A draw-out circuit breaker is racked in and out with a folding hand crank. Design the end piece of the crank, which turns the racking screw.

All depths count from the end face of the crank's shank. The shank is 12 mm in diameter, with a bore 8.0 mm wide and 15 mm deep. A soft steel pin, 2 mm in diameter and 12 mm long, crosses this bore 7 mm from the face. Only that pin may pass on the torque. The screw's socket is a hexagon 8.1 mm across flats and 11 mm deep.

Racking takes about 2.8 N m. At about 8 N m the pin must shear, so that nobody can force the interlocks. The crank is stowed through a 13 mm hole. It is used by hand, indoors. We need 3,000 a year.

The pin has to be the weakest link, so the tail that it crosses is round: once the pin has gone, the shank turns on it freely. The tail is 7.9 mm in diameter and 14 mm long, which leaves 0.1 mm of play in the bore and 1 mm at its bottom.

The pin hole lies 7 mm along the tail and is 1.98 mm wide, so the pin is a press fit. The pin is cut at two places 7.9 mm apart. At 8 N m each carries 8 / 0.0079 = 1.0 kN, or about 320 MPa on 3.1 mm². The key is 42CrMo4, so the edges of its hole cut the soft pin instead of yielding.

The head is a hexagon 8 mm across flats and 10 mm long. It slips into the socket with 0.1 mm of play and stays 1 mm off the floor. It is turned from 10 mm bar, milled on its flats and blackened.

CAD program (CadQuery, mm):

```python
"""Crank key. Driven by a shear pin, which guards the racking drive and its interlock against a forced crank."""

from math import sqrt
import cadquery as cq

PRESS = 0.02  # a reamed hole is so much smaller than its pin
KEY_HEX = 8
KEY_LONG = 10
KEY_TAIL, SHEAR_PIN_D = 14, 2  # the pin shears at 8 N m, three times what racking takes

key = (
    cq.Workplane("XY")
    .polygon(6, 2 * KEY_HEX / sqrt(3))
    .extrude(KEY_LONG)
    .faces("<Z")
    .workplane()
    .circle((KEY_HEX - 0.1) / 2)
    .extrude(KEY_TAIL)
    .faces("<Z")
    .edges()
    .chamfer(0.3)
)

shear_pin_hole = (
    cq.Workplane("XZ", origin=(0, KEY_HEX, -KEY_TAIL / 2))
    .circle((SHEAR_PIN_D - PRESS) / 2)
    .extrude(2 * KEY_HEX)
)

result = key.cut(shear_pin_hole)
```
